- Replaceable seat of a glue valve at 1 MPa. It also forms the close bore in which the head draws glue back.
- Datum: the body's front face, z forward. Behind it is a pocket 12 mm across and 4.7 mm deep, 13 mm at its mouth. The face is flat out to 16.6 mm.
- Head: 90° cone from 5.6 to 7.8 mm, then a 7.8 mm land 2.5 mm long. It pulls rearward with up to 185 N and must displace 0.08 ml.
- The stem is 3.5 mm thick here when open.
- Nose: 16 mm bore up to a shoulder at z 4.05, then an 11 mm chamber.
- O-rings: 9×1.5 to the pocket, 12×2 against the nose's shoulder. No glue may reach the nose's thread, outside the 16 mm bore.
- Lifts out by hand. 1,500 a year.

A slightly soft seat seals against a steel cone without lapping, and acetal can be turned. The load of 185 N over the 17.6 mm² of cone contact gives 10.5 MPa.

The cone lies inside the 15.8 mm flange, which rests on the body, so the pull goes straight into metal. The sleeve behind is 11.94 mm across and 4.5 mm long, 0.2 mm short of the pocket's floor. Its groove, 9.6 mm at the root, squeezes the O-ring by 0.3 mm.

The passage is 6.2 mm. Ahead of the cone an 8 mm bore, 2 mm long, gives 96 mm³ of draw-back with the 7.8 mm land, and a lead-in to 8.6 mm guides the head home.

The flange is 2.5 mm thick, which leaves 1.55 mm to the nose's shoulder. The 2 mm O-ring is squeezed there by 0.45 mm and holds the seat down. A 10.8 mm collar keeps that ring in place and enters the chamber.

The model, in build123d:

```python
"""Seat. z runs forward from the sleeve's rear end; the body's front face lies at z 4.5."""

from build123d import *

EDGE = 0.3  # broken edge and small lead-in
FINE_EDGE = 0.15  # the same beside a narrow face that bears or seals
PILOT_PLAY = 0.06  # on diameter, taken off the spigot
PASSAGE_D = 6.2
SEAT_D, SEAT_SLEEVE_L, SEAT_FLANGE_D, SEAT_FLANGE_T = 12, 4.5, 15.8, 2.5
SEAT_COLLAR_D, SEAT_COLLAR_L = 10.8, 2.5  # enters the nose's chamber and keeps the nose seal in its groove
SEAT_GROOVE = (9.6, 2)
SUCK_BORE, SUCK_L, SUCK_MOUTH = 8, 2, (8.6, 0.8)  # the head's land draws 0.1 ml back in this bore; lead-in of 20 degrees
SEAT_FLANGE_TOP = SEAT_SLEEVE_L + SEAT_FLANGE_T
SEAT_L = SEAT_FLANGE_TOP + SEAT_COLLAR_L
SEAT_CONE_TOP = SEAT_L - SUCK_MOUTH[1] - SUCK_L


def section(points):
    """Half section for a revolve about z; a point with a third number is a corner rounded to that radius."""
    with BuildSketch(Plane.XZ) as half:
        with BuildLine():
            Polyline([(d / 2, z) for d, z, *_ in points], close=True)
        make_face()
        for d, z, radius in (point for point in points if len(point) == 3):
            fillet(half.vertices().sort_by_distance((d / 2, z, 0))[0], radius)
    return half.sketch


def to_axis(points):
    """Half section of everything between a contour and the axis."""
    first, last = points[0], points[-1]
    return section([(0, first[1])] * (first[0] > 0) + list(points) + [(0, last[1])] * (last[0] > 0))


def band(inner, outer, z, width):
    """Half section of a ring or a groove."""
    return section([(inner, z), (outer, z), (outer, z + width), (inner, z + width)])


def shaft_end(d, z, way, size=EDGE):
    """A chamfered shaft end at z, the shaft running on along way."""
    return [(d - 2 * size, z), (d, z + way * size)]


SEAT_SLEEVE_D, SEAT_GROOVE_Z = SEAT_D - PILOT_PLAY, (SEAT_SLEEVE_L - SEAT_GROOVE[1]) / 2
SEAT_SLEEVE = [*shaft_end(SEAT_SLEEVE_D, 0, 1), (SEAT_SLEEVE_D, SEAT_SLEEVE_L), (SEAT_FLANGE_D, SEAT_SLEEVE_L)]
SEAT_FLANGE = [*shaft_end(SEAT_COLLAR_D, SEAT_L, -1), (SEAT_COLLAR_D, SEAT_FLANGE_TOP), *shaft_end(SEAT_FLANGE_D, SEAT_FLANGE_TOP, -1, FINE_EDGE)]
SEAT_BORE = [(SUCK_MOUTH[0], SEAT_L), (SUCK_BORE, SEAT_L - SUCK_MOUTH[1]), (SUCK_BORE, SEAT_CONE_TOP),
             (PASSAGE_D, SEAT_CONE_TOP - (SUCK_BORE - PASSAGE_D) / 2), (PASSAGE_D, 0)]

with BuildPart() as seat:
    revolve(to_axis(SEAT_SLEEVE + SEAT_FLANGE[::-1]), Axis.Z)
    revolve(to_axis(SEAT_BORE), Axis.Z, mode=Mode.SUBTRACT)
    revolve(band(SEAT_GROOVE[0], SEAT_D, SEAT_GROOVE_Z, SEAT_GROOVE[1]), Axis.Z, mode=Mode.SUBTRACT)

result = seat.part
```
